When a suitcase's pull handle is pushed home, a catch at each side must hold its grip, so that the grip can lift the packed case with 142 N on each catch. With x from the case's middle and z from the top of the plastic bracket below the grip, the catch turns on a 3 mm pin at (40, -13), and a 4 mm coil spring at x = 30 pushes down at z = -12.5. The catch rises through a slot in the bracket's top, 2.8 mm wide from x = 40 to 48.3, whose inner end stops it while the grip is away. The grip's ABS floor has its top at z = 35.2 and an opening 7.1 mm wide from x = 44.5 to 52; a rib of the release button, 1.3 mm wide at x = 46.2, comes down 5 mm from z = 44 and must free the catch, of which 60,000 are used a year.

All the motion lies in one plane, so a flat blank will do: 2.5 mm S355 steel, stamped and zinc plated, with a 3.2 mm hole for the pin.

The spring presses a toe beside the pin and tips the hook inward until the shank rests on the opening's edge. The hook then reaches 1.9 mm over the floor, 0.4 mm above it. It bears at about x = 43.5, outside the pin's 40, so a lift pulls it further in.

Its top slopes at 30 degrees from the vertical. The descending edge of the opening pushes it aside on stowing, and the button's rib does the same on release, after about 4.2 of its 5 mm.

The shank is 4 mm wide. At 142 N, the line of force from hook to pin runs 3.9 mm inside the middle of its lower end, so pull and offset together give about 14 + 83 = 97 MPa, far below yield. The softer partner is the grip: 142/(2.5 x 1.9) = 30 MPa on ABS, which needs a test.

CAD program (CadQuery, mm):

```python
"""Stow catch."""

import math
import cadquery as cq

MOUTHS = (282, 282, 282, 282, 265.5)
BRACKET_TOP = 268
GRIP_BAR = 18
CATCH_SHEET, CATCH_PIVOT, CATCH_PIN, CATCH_SPRING, LEDGE, HOOK = 2.5, (40, -13), (3, 20), (30, 0, -12.5), 44.5, 1.9
GRIP_STOWED = MOUTHS[0] + 1


def outline(*corners):
    """A sheet through corners (x, y) or (x, y, radius)."""
    sheet = cq.Workplane("XY").polyline([c[:2] for c in corners]).close().extrude(CATCH_SHEET)
    for x, y, r in (c for c in corners if len(c) > 2):
        sheet = sheet.edges(cq.selectors.NearestToPointSelector((x, y, CATCH_SHEET / 2))).fillet(r)
    return sheet


# Hooks over the floor of the stowed grip, and a lift draws it further in; the program's x and y are the brief's x and z
(x, z), toe, seat = CATCH_PIVOT, CATCH_SPRING[0] - 2.5, CATCH_SPRING[2]
front, under, slope = LEDGE - 0.4, GRIP_STOWED - BRACKET_TOP + GRIP_BAR + 2.6, 8.5
back, point = front + 4, front - HOOK
side = outline((toe, seat, 0.5), (toe, z - 4, 1.2), (x + 5, z - 5, 4), (back, 18), (back, under + 0.7 + slope, 0.4),
               (point + slope * math.tan(math.radians(30)), under + 0.7 + slope, 0.4), (point, under + 0.7), (point, under), (front, under),
               (front, 22), (x, 0), (x, -4), (x - 4.5, z + 4), (x - 5.5, seat, 1.2))
pin_hole = cq.Workplane("XY").moveTo(*CATCH_PIVOT).circle((CATCH_PIN[0] + 0.2) / 2).extrude(CATCH_SHEET)

result = side.cut(pin_hole)
```
